This pin locks the sliding tubes of a child's suitcase handle. A spring pushes it out, and a cam draws it back. Distances are from the pole's axis.

- It slides in a plastic pocket, 6.3 mm square, that ends at 10.6 mm.
- The middle tube's wall lies from 10.75 to 11.75 mm, the outer tube's from 12.75 to 13.75 mm. Both have 5.5 mm holes. With the pole stowed, the pin must go through both.
- Drawn back by 3.8 mm, it must be clear of the middle tube.
- The cam is 3 mm thick and moves 6 mm down through the pin. Its slope faces away from the holes, and at rest its tail fills 2.7 to 4.9 mm.
- The spring is 4.4 mm outside and 3.7 mm inside, and its far end rests at -9.4 mm. It is 7.2 mm long when fitted.
- Load across the pin: 200 N, either way.
- Needed: 30,000 a year.

The load acts across the nose. A 5 mm round nose has 19.6 mm² and sees 10 MPa of shear under 200 N. Bending is the harder case: with the pole stowed, a pull bears on the outer tube's wall, whose middle is 2.65 mm beyond the pocket's mouth. That is 530 N mm on a section modulus of 12.3 mm³, or 43 MPa. Die-cast zinc yields at about 200 MPa, so it carries both easily. Die casting also makes the sloping window in one shot, which would be awkward to machine.

The nose stands 3.5 mm beyond a square shoulder and reaches 14.2 mm from the axis, through both tubes. Drawn back, its tip is at 10.4 mm, 0.35 mm clear of the wall. A 0.5 mm chamfer helps it find the hole.

The body is 6 mm square. Its window is 3.3 mm wide at the bottom and 3.7 mm at the top, so the die's blade draws out. The window's back wall slopes like the cam, 3.8 mm in 6 mm, so they meet on a face and not on an edge. A 3.2 mm spigot behind centres the spring.

The model, in CadQuery:

```python
"""Lock pin. Its round nose carries both push and pull."""

import cadquery as cq

MIDDLE = (23.5, 15.5, 1)
STROKE, THROW = 6, 3.8  # of the cam and of the pin
PIN_SIDE = 6
PIN_BACK = -2.2
NOSE_D = 5
PIN_SHOULDER = MIDDLE[0] / 2 - MIDDLE[2] - 0.05  # meets the tube's wall
NOSE, NOSE_LEAD = 3.5, 0.5  # it reaches through the middle and the outer tube
CAM_TAIL = 2.7
CAM_FRONT = 4.9
CAM_T = 3


def pin_window(throw):
    window = cq.Workplane("XY", origin=(0, 0, -PIN_SIDE / 2))
    for rise, back, grow in ((0, CAM_TAIL, 0), (PIN_SIDE, CAM_TAIL - PIN_SIDE * throw / STROKE, 0.2)):
        front = CAM_FRONT + throw + 0.2 + grow
        window = (
            window.workplane(offset=rise)
            .moveTo((back + front) / 2, 0)
            .rect(front - back, CAM_T + 0.3 + 2 * grow)
        )
    return window.loft(combine=False)


nose = NOSE
throw = THROW

profile = cq.Sketch().rect(PIN_SHOULDER - PIN_BACK, PIN_SIDE).vertices().fillet(0.5)
body = (
    cq.Workplane("XY", origin=((PIN_BACK + PIN_SHOULDER) / 2, 0, 0))
    .placeSketch(profile)
    .extrude(PIN_SIDE / 2, both=True, taper=1.5)
)

# nose and spigot
round_nose = (
    cq.Workplane("YZ", origin=(PIN_SHOULDER - 1, 0, 0))
    .circle(NOSE_D / 2)
    .extrude(nose + 1)
    .faces(">X")
    .edges()
    .chamfer(NOSE_LEAD)
)
spigot = cq.Workplane("YZ", origin=(PIN_BACK - 1.5, 0, 0)).circle(3.2 / 2).extrude(2)

pin = body.union(round_nose).union(spigot).cut(pin_window(throw))

result = pin
```
